- Closes the battery opening in a field robot's deck, presses the pack down, and carries an accessory rail.
- Datum: centre of four M4 nuts in the deck at (±70, ±47).
- Opening: x ±63.5, y -6.5 to 50.5.
- Foam gasket between lid and deck, 3 mm free and 2 mm as squeezed. Two foam pads under the lid press on the 1.05 kg pack.
- Rail: 105 mm long, 21.2 mm wide, lying along y, with M4 screws at (0, ±30).
- Room: the arm's foot begins at y 59, a cable socket at x 80.5. Two screw heads, 5.5 mm wide and 2.4 mm high, stand on the deck at (±50, -61).
- Opened by hand in the field, with gloves, and it should fit either way round.
- IP65; 100 a year.

A flat plate does this job, so the lid is laser-cut from 4 mm 6061, tapped, tumbled to take the edges off for gloved hands, and anodised. A moulded or pocketed lid would gain nothing at this number.

It measures 156 × 116 mm. The opening sets the length: it ends 50.5 mm from the datum, the foam takes 7.5 mm more, and a lid that fits either way round needs the same at both ends. The 105 mm rail lies within that. One end stays 1 mm clear of the arm's foot, and the sides 2.5 mm clear of the socket. The other end is only 0.25 mm from the screw heads, which is as far as the 4.5 mm holes let the lid shift, so it can't grow that way. All holes are symmetrical, so the lid fits either way round.

Four 4.5 mm holes take hand screws into the deck's nuts. The rail's two M4 threads are cut in the plate itself; 4 mm gives them one diameter of depth and needs no nuts, which would stand in the way of the pack. Both threads go right through, so thread lock must seal them.

CAD program (CadQuery, mm):

```python
"""Battery lid."""

import cadquery as cq

METRIC = {2: (0.4, 1.6, 2.4), 2.5: (0.45, 2.05, 2.9), 3: (0.5, 2.5, 3.4), 4: (0.7, 3.3, 4.5), 5: (0.8, 4.2, 5.5),
          6: (1, 5, 6.6), 8: (1.25, 6.8, 9), 12: (1.75, 10.2, 12.5)}
LID, LID_Y, LID_T = (156, 116), -119, 4
LID_SCREWS = [(x, y) for x in (-70, 70) for y in (LID_Y - 47, LID_Y + 47)]
RAIL_SCREWS_Y = (-149, -89)

lid = (
    cq.Workplane("XY")
    .box(*LID, LID_T, centered=(True, True, False))
    .edges("|Z")
    .fillet(6)
    .faces(">Z")
    .workplane(origin=(0, 0, LID_T))
    .pushPoints([(x, y - LID_Y) for x, y in LID_SCREWS])
    .hole(METRIC[4][2])
    .faces(">Z")
    .workplane(origin=(0, 0, LID_T))
    .pushPoints([(0, y - LID_Y) for y in RAIL_SCREWS_Y])
    .hole(4)
)

result = lid
```
